Housing for a plug-in fibre transceiver, 300,000 a year. Millimetres: x rearward from the cage stop, z up from the underside.

- Section inside the cage: 13.55 × 8.55, 47.5 long. Socket opening below from x 37.1, 11.9 wide.
- LC ports: 4.69 square at y ±3.125, z 4.8; catch x -5.2. Optics: barrels 2.9, flanges 4.0, stopped at x 6.5.
- Card: 11.4 wide, top face z 3.25, shoulders push forward at x 20.5. M1.6 screw at x 35.
- Retainer under the optics: 10.0 wide from x 6.5, top face z 3.35, M1.6 screw at x 8.
- Handle: 0.8 axle at x -4.6, z -0.3; arms 12.4 apart inside. The axle's middle 6.0 is cranked by 0.9 and turns the latch.
- Latch: 1.1 pivot at x -0.8, z 0.55, loaded 90 N rearward. Its lever is 2.6 wide and runs from x -5.9 to 4.65.
- 0.2 sheet covers underside and sides; 0.08 contact band at x 5.4 to 7.95. Three clips a side, 1.6 wide at x -2.3, 14.8 and 29.5, hold the sheet at z 4.8. The band's fingers reach forward to x 0.1. At the sides and underside their tips slide on a ledge that ends at x 0.6 and stands 0.2 proud of the band's seat; from there to the band they need 0.3 of room below that seat.
- Heat: 0.6 pad gaps above chip (x 23.5, top z 4.15) and laser (top z 7.2).

Tools may have one side action.

The handle's arms leave 12.3 for the nose, and the drafted ports take 11.14 of it. That leaves 0.58 of wall at the mouth, which suits hot-chamber zinc casting. Nickel plating protects the surface.

The die parts on the port axes at z 4.8, and its one slide forms both bays. They have 0.5° draft, so the 4.69 size holds at their inner end. The optic cradles, the board's ledges and the round-bottomed slots for axle and pivot open to the underside; the windows for the plugs' catches open upward.

Ribs end just ahead of x 20.5 to take the card's push. A pedestal comes down to z 4.75 over the chip, and the roof stands at 7.8 over the laser, which gives both pads 0.6. The surface is set back 0.2 for the sheet and a further 0.08 for the band. Only the two M1.6 holes are drilled and tapped.

The model, in CadQuery:

```python
"""Body."""

import cadquery as cq
from math import cos, radians, sin, tan

WIDTH, HEIGHT, LENGTH = 13.55, 8.55, 47.5
OPENING_X, OPENING_W, OPENING_MIN, OPENING_R = 37.1, 12.05, 11.9, 0.45
POST_TIP = 4.65
POST_W = 2.6
NOSE_W = 13.9
NOSE_BELOW = 1.8  # within 1.4 +/- 0.5
PORT = 4.69
PORT_PITCH = 6.25
PORT_Y = (PORT_PITCH / 2, -PORT_PITCH / 2)
AXIS_Z = 4.8  # optical axes, and the parting of the body's die
CATCH_X, CATCH_L, EAR_W, KEY_W = -5.2, 2.4, 4.5, 2.6
EAR_TOP, KEY_TOP = AXIS_Z + 3.05, AXIS_Z + 4.4
BAY_END = CATCH_X + 9.0
SHEET = 0.2  # thickness and inside bend radius
NECK_W = 6.2
STEP_W = 8.1
PLATE_R = 0.9
KEEPER_GAP = 0.025
FIELD_DEPTH = 0.12
CLIP_W = 1.6
CLIP_ANGLE = 10
CLIPS = [(-2.3, NOSE_W / 2), (14.8, WIDTH / 2), (29.5, WIDTH / 2)]
CLIP_PLAY, NOSE_CLIP_PLAY = 0.25, 0.15  # at a groove's mouth, each side of a clip; the nose's clips fit closer and place the cover lengthwise
DRAFT, CORE_DRAFT, BAY_DRAFT = 1.0, 1.5, 0.5
FRONT_X, FRONT_R, SHOULDER_X = -7.85, 0.6, -4.3
FRONT_W = 12.3
CHIN_X, CHIN_W = -6.95, 11.3
BRIDGE_X, BRIDGE_END = -6.1, -4.35
NOSE_TOP, REBATE_Z, BRIDGE_FOOT = 9.95, 8.65, 1.4
SEAT_END, TAIL_X, TAIL_R, LEAD_IN = 8.0, 36.6, 0.3, 0.4
ROOM_X, ROOM_END, ROOM_W, ROOF_Z = 9.35, 36.45, 11.7, 7.8
DISH_X, DISH_END, DISH_W, LIP_X = 37.6, 44.65, 10.95, 46.6
LIP_Z, DISH_Z = 5.4, 6.0  # the rear shoulder stands 2.0 +/- 0.25 over the board (SFF-8432)
SKIRT_X, SKIRT_END, SKIRT_R = 43.0, 45.5, 1.0  # where the side walls slope into the shoulder
POCKET_X, POCKET_END, POCKET_W, POCKET_Z = -6.3, -2.9, 7.0, 1.75  # room for crank and lever
RIB_Y, RIB_L = 5.25, 1.0
BOSS_D, GROOVE_DEPTH = 3.2, 0.35  # the board's boss, and the grooves of the cover's clips
PIP_X, PIP_Y, PIP_R = -7.3, 5.95, 0.4
FOIL, FOIL_R = 0.08, 0.35
BAND_X = 5.4
BAND_END = 7.95
SEAT_TOP = 8.45
LEDGE_END, LEDGE_H = 0.6, 0.2
FINGER_ROOM = 0.3  # the body is relieved beneath side and lower fingers, whose knees stay free when they are pressed flush
WIRE_D = 0.8
BAIL_X = -4.6
BAIL_Z = -0.3
PIVOT_X, PIVOT_Z, TRUNNION_D, TRUNNION_SPAN = -0.8, 0.55, 1.1, 5.6
PLAY = 0.05
BOARD_Z = 2.25
BOARD_T = 1.0
CARD_W = 9.2
BOARD_TOP = BOARD_Z + BOARD_T
NOTCH_X = 20.5
WAIST_X = 31.0
SCREW_X = 35.0
SCREW_D = 1.6
TAP_DEPTH, TAP_DRILL, DRILL_DEPTH = 3.55, 1.25, 4.1
DRIVER_X = 23.5
DRIVER_H = 0.9
BARREL_D = 2.9
FLANGE_D = 4.0
FLANGE_FLATS = 3.0
FLANGE_X = 6.5
CAN_X = 9.7
RETAINER_W = 10.0
CLAMP_X = 8.0
SADDLE_Z = 3.45
PAD, PAD_T, PAD_R, PAD_SQUEEZE = 4.0, 0.75, 0.5, 0.15
PEDESTAL_Z = BOARD_TOP + DRIVER_H + PAD_T - PAD_SQUEEZE


def rectangle(length, width, radius=0.0):
    """A centred rectangle, with rounded corners if it has a radius."""
    sketch = cq.Sketch().rect(length, width)
    return sketch.vertices().fillet(radius) if radius else sketch


def prism(points, span):
    """A side profile, extruded across the body."""
    return cq.Workplane("XZ", origin=(0, span / 2, 0)).polyline(points).close().extrude(span)


def tapered(x0, x1, width, z0, z1, radius=0.0, y=0.0, angle=CORE_DRAFT):
    """A pocket or rib that has its full size at z0 and narrows toward z1."""
    plane = cq.Plane(origin=((x0 + x1) / 2, y, z0), xDir=(1, 0, 0), normal=(0, 0, 1 if z1 > z0 else -1))
    return cq.Workplane(plane).placeSketch(rectangle(x1 - x0, width, radius)).extrude(abs(z1 - z0), taper=angle)


def cast_block(x0, x1, width, z0, z1, edge=0.0):
    """A length of the body, drafted both ways from the parting, with its long edges rounded."""
    block = tapered(x0, x1, width, AXIS_Z, z0, angle=DRAFT).union(tapered(x0, x1, width, AXIS_Z, z1, angle=DRAFT))
    if edge:
        block = block.faces("<Z").edges("<Y or >Y").fillet(edge)
        block = block.faces(">Z").edges("<Y or >Y").fillet(edge)
    return block


def journal_slot(x, z, diameter, span):
    """A round-bottomed seat across the nose, open to the underside."""
    r, flare = diameter / 2 + KEEPER_GAP, (z + NOSE_BELOW) * tan(radians(CORE_DRAFT))
    return (
        cq.Workplane("XZ", origin=(0, span / 2, 0))
        .moveTo(x - r, z)
        .lineTo(x - r - flare, -NOSE_BELOW)
        .lineTo(x + r + flare, -NOSE_BELOW)
        .lineTo(x + r, z)
        .threePointArc((x, z + r), (x - r, z))
        .close()
        .extrude(span)
    )


def lc_bays():
    """The room for two LC plugs: latch keyways, frames, ear channels and the seats of the barrels."""
    mouth = cq.Workplane("YZ", origin=(FRONT_X, 0, AXIS_Z))
    depth = BAY_END - FRONT_X
    flare = depth * tan(radians(BAY_DRAFT))  # of each wall: the standard's sizes hold at the inner end
    keyway_h, ear_h = KEY_TOP - AXIS_Z, EAR_TOP - AXIS_Z
    keyway = mouth.center(0, keyway_h / 2).rect(KEY_W, keyway_h).extrude(depth, taper=BAY_DRAFT)
    frame = (
        cq.Workplane("YZ", origin=(FRONT_X, 0, AXIS_Z))
        .placeSketch(rectangle(PORT + 2 * flare, PORT + 2 * flare, 0.15))
        .extrude(depth, taper=BAY_DRAFT)
    )
    ears = (
        cq.Workplane("YZ", origin=(FRONT_X, 0, AXIS_Z))
        .center(0, ear_h / 2)
        .rect(EAR_W + flare, ear_h)
        .extrude(CATCH_X + CATCH_L - FRONT_X, taper=BAY_DRAFT)
    )
    seat_r, seat_l = BARREL_D / 2 + 1.5 * PLAY, FLANGE_X - BAY_END
    seat = cq.Solid.makeCone(seat_r, seat_r - seat_l * tan(radians(BAY_DRAFT)), seat_l,
                             cq.Vector(BAY_END, 0, AXIS_Z), cq.Vector(1, 0, 0))
    # the keyway's roof follows the plug's latch
    roof = prism([(CATCH_X + CATCH_L, KEY_TOP), (-0.3, EAR_TOP), (BAY_END, EAR_TOP - flare), (BAY_END, KEY_TOP)], 2 * KEY_W)
    bay = keyway.cut(roof).union(frame).union(ears).union(cq.Workplane(obj=seat))
    return [bay.translate((0, y, 0)) for y in PORT_Y]


def flange_seats():
    """Two cradles, open to the underside, whose front walls stop the optics' flanges."""
    x0 = FLANGE_X - (AXIS_Z + FLANGE_D / 2 - SHEET) * tan(radians(CORE_DRAFT))
    seats = tapered(x0, CAN_X + 1, RETAINER_W + 0.3, SHEET, SADDLE_Z, 0.3)
    for y in PORT_Y:
        slot = cq.Workplane("YZ", origin=(0, y, 0)).slot2D(2 * AXIS_Z + FLANGE_D, FLANGE_D, 90).extrude(CAN_X)
        seats = seats.union(tapered(x0, CAN_X + 1, FLANGE_FLATS + 0.35, SHEET, ROOF_Z, y=y).intersect(slot))
    return seats


def nose_casting():
    """The body as far as the end of the collar's seat, with the seats of bail and lever."""
    chin_z, seat, nose_w = SHEET - NOSE_BELOW, SHEET + FOIL, NOSE_W - 2 * SHEET
    ledge, waist = seat - LEDGE_H, seat + FINGER_ROOM
    nose = cast_block(FRONT_X, SHOULDER_X + 1, FRONT_W, SHEET, NOSE_TOP)
    nose = nose.faces("<Z").edges("<X").fillet(FRONT_R)
    # rebate for the bail's grip
    nose = nose.cut(prism([(FRONT_X, REBATE_Z - 0.2), (BRIDGE_X, REBATE_Z), (BRIDGE_X, NOSE_TOP), (FRONT_X, NOSE_TOP)], 2 * FRONT_W))
    for block in (
        tapered(CHIN_X, SHOULDER_X + 2, CHIN_W, SHEET, chin_z, PLATE_R + 0.1),
        cast_block(BRIDGE_X, BRIDGE_END, NOSE_W, BRIDGE_FOOT, NOSE_TOP, 0.3),
        cast_block(BRIDGE_END - 1, SHOULDER_X + 1, nose_w, BRIDGE_FOOT, NOSE_TOP, 0.3),
        cast_block(SHOULDER_X, 0, nose_w, chin_z, NOSE_TOP, 0.3),
        # Ledge, waist and seat of the collar, and the land under the cover's neck
        cast_block(-1, LEDGE_END, WIDTH - 2 * ledge, ledge, SEAT_TOP, FOIL_R),
        cast_block(-1, BAND_X + 1, WIDTH - 2 * waist, waist, SEAT_TOP, FOIL_R),
        cast_block(BAND_X, SEAT_END + 1, WIDTH - 2 * seat, seat, SEAT_TOP, FOIL_R),
        tapered(-1, SEAT_END + 1, NECK_W, 1, SHEET),
    ):
        nose = nose.union(block)

    # Seats of crank, lever and the cover's step
    for pocket in (
        tapered(POCKET_X, POCKET_END, POCKET_W, chin_z, POCKET_Z, 0.4),
        tapered(POCKET_END - 1, POST_TIP + 0.3, POST_W + 0.3, chin_z, POCKET_Z, 0.4),
        tapered(-SHEET - 2 * PLAY, 0, STEP_W + 0.3, chin_z, SHEET),
        tapered(-SHEET, 1, NECK_W + 0.3, chin_z, SHEET),
        journal_slot(BAIL_X, BAIL_Z, WIRE_D, FRONT_W),
        journal_slot(PIVOT_X, PIVOT_Z, TRUNNION_D, TRUNNION_SPAN + 0.3),
    ):
        nose = nose.cut(pocket)
    for y in (PIP_Y, -PIP_Y):  # detents for the bail's arms
        nose = nose.union(cq.Workplane(origin=(PIP_X, y, AXIS_Z)).sphere(PIP_R))
    return nose


def under_shoulder(reach):
    """The room behind the sloping ends of the side walls, up to the rear shoulder."""
    side = [(DISH_X, -1), (LENGTH + reach, -1), (LENGTH + reach, LIP_Z), (SKIRT_END, LIP_Z), (SKIRT_X, 0), (DISH_X, 0)]
    return (
        prism(side, 2 * reach)
        .edges("|Y")
        .filter(lambda e: SKIRT_X - 0.1 < e.Center().x < SKIRT_END + 0.1)
        .fillet(SKIRT_R)
    )


def tail_casting():
    """One frame round the opening for the host's socket (SFF-8432), with a dished roof."""
    lean = (OPENING_W - OPENING_MIN) / 2
    lead_in = prism([(LENGTH - LEAD_IN - 1, HEIGHT + 1), (LENGTH + 1, HEIGHT - LEAD_IN - 1), (LENGTH + 1, HEIGHT + 1)], 2 * WIDTH)
    opening = cq.Workplane().placeSketch(*[
        rectangle(x1 - x0, width, OPENING_R).moved(cq.Location(((x0 + x1) / 2, 0, z)))
        for x0, x1, width, z in ((OPENING_X, LIP_X + lean, OPENING_W, 0), (OPENING_X + lean, LIP_X, OPENING_MIN, DISH_Z),
                                 (DISH_X, DISH_END, DISH_W, ROOF_Z))
    ]).loft(ruled=True)
    return (
        cq.Workplane()
        .box(2 * (LENGTH + PLAY), WIDTH + 2 * PLAY, HEIGHT + 1, centered=(True, True, False))
        .edges("|Z")
        .fillet(2 * TAIL_R)
        .intersect(cast_block(TAIL_X, LENGTH, WIDTH, 0, HEIGHT, TAIL_R))
        .cut(lead_in)
        .cut(under_shoulder(WIDTH))
        .cut(opening)
    )


def trough_room():
    """The room for optics and board, less the ribs, pedestal and boss that stand in it."""
    rib_w = ROOM_W / 2 + 0.3 - RIB_Y
    ribs = [tapered(DRIVER_X - PAD / 2 - 0.3, DRIVER_X + PAD / 2 + 0.3, PAD + 0.6, ROOF_Z, PEDESTAL_Z, PAD_R)]
    for s in (1, -1):
        y = s * (RIB_Y + rib_w / 2)
        ribs += [tapered(NOTCH_X - RIB_L, NOTCH_X, rib_w, ROOF_Z, BOARD_Z, y=y, angle=DRAFT),  # stops the board
                 tapered(NOTCH_X - RIB_L, WAIST_X, rib_w, ROOF_Z, BOARD_TOP, y=y, angle=DRAFT),  # board ledge
                 tapered(CLIPS[1][0] - CLIP_W, CLIPS[1][0] + CLIP_W, 0.6, ROOF_Z, BOARD_TOP + 0.5, y=s * ROOM_W / 2, angle=DRAFT)]  # backs a groove
    room = tapered(ROOM_X, ROOM_END, ROOM_W, SHEET, ROOF_Z, 0.6).faces(">Z").edges().fillet(0.3)
    for space in (
        flange_seats(),
        tapered(BAND_END, ROOM_X + 1, ROOM_W, SHEET, SHEET + FIELD_DEPTH + PLAY),  # clears the cover's label field
        tapered(ROOM_END - 0.3, DISH_X, CARD_W + 0.35, 0, BOARD_TOP + 0.2),  # the card's slot in the bulkhead
    ):
        room = room.union(space)
    for rib in ribs:
        room = room.cut(rib)
    boss = cq.Solid.makeCone(BOSS_D / 2, BOSS_D / 2 + 0.12, ROOF_Z - BOARD_TOP, cq.Vector(SCREW_X, 0, BOARD_TOP))
    return room.cut(cq.Workplane(obj=boss))


def clip_grooves():
    """Grooves on whose sloping floors the cover's clips stand."""
    grooves = []
    lean = radians(CLIP_ANGLE)
    for x, y in CLIPS:
        half = CLIP_W / 2 + (NOSE_CLIP_PLAY if x < 0 else CLIP_PLAY)
        groove = tapered(x - half, x + half, 2 * GROOVE_DEPTH + 0.18, NOSE_TOP, AXIS_Z, y=y - SHEET, angle=DRAFT)
        slope = cq.Plane(origin=(x, y - SHEET, AXIS_Z), xDir=(1, 0, 0), normal=(0, sin(lean), cos(lean)))
        groove = groove.cut(cq.Workplane(slope).rect(4, 4).extrude(-1))
        grooves += [groove, groove.mirror("XZ")]
    return grooves


def body_casting():
    """Zinc die casting: LC nose, a trough that is open to the underside, and the tail."""
    windows = [tapered(CATCH_X, CATCH_X + CATCH_L, EAR_W + 3 * PLAY, NOSE_TOP, EAR_TOP - PLAY, y=y, angle=DRAFT)
               for y in PORT_Y]  # their front walls catch the plugs' ears
    casting = (
        nose_casting()
        .union(cast_block(SEAT_END, TAIL_X + 0.3, WIDTH - 2 * SHEET, SHEET, HEIGHT, 0.25))
        .union(tail_casting())
    )
    for room in [trough_room(), *lc_bays(), *windows, *clip_grooves()]:
        casting = casting.cut(room)
    return casting


body = body_casting()
for x, z in ((CLAMP_X, SADDLE_Z), (SCREW_X, BOARD_TOP)):  # M1.6
    body = body.cut(cq.Workplane(origin=(x, 0, z)).circle(SCREW_D / 2).extrude(TAP_DEPTH))
    body = body.cut(cq.Workplane(origin=(x, 0, z)).circle(TAP_DRILL / 2).extrude(DRILL_DEPTH))

result = body
```
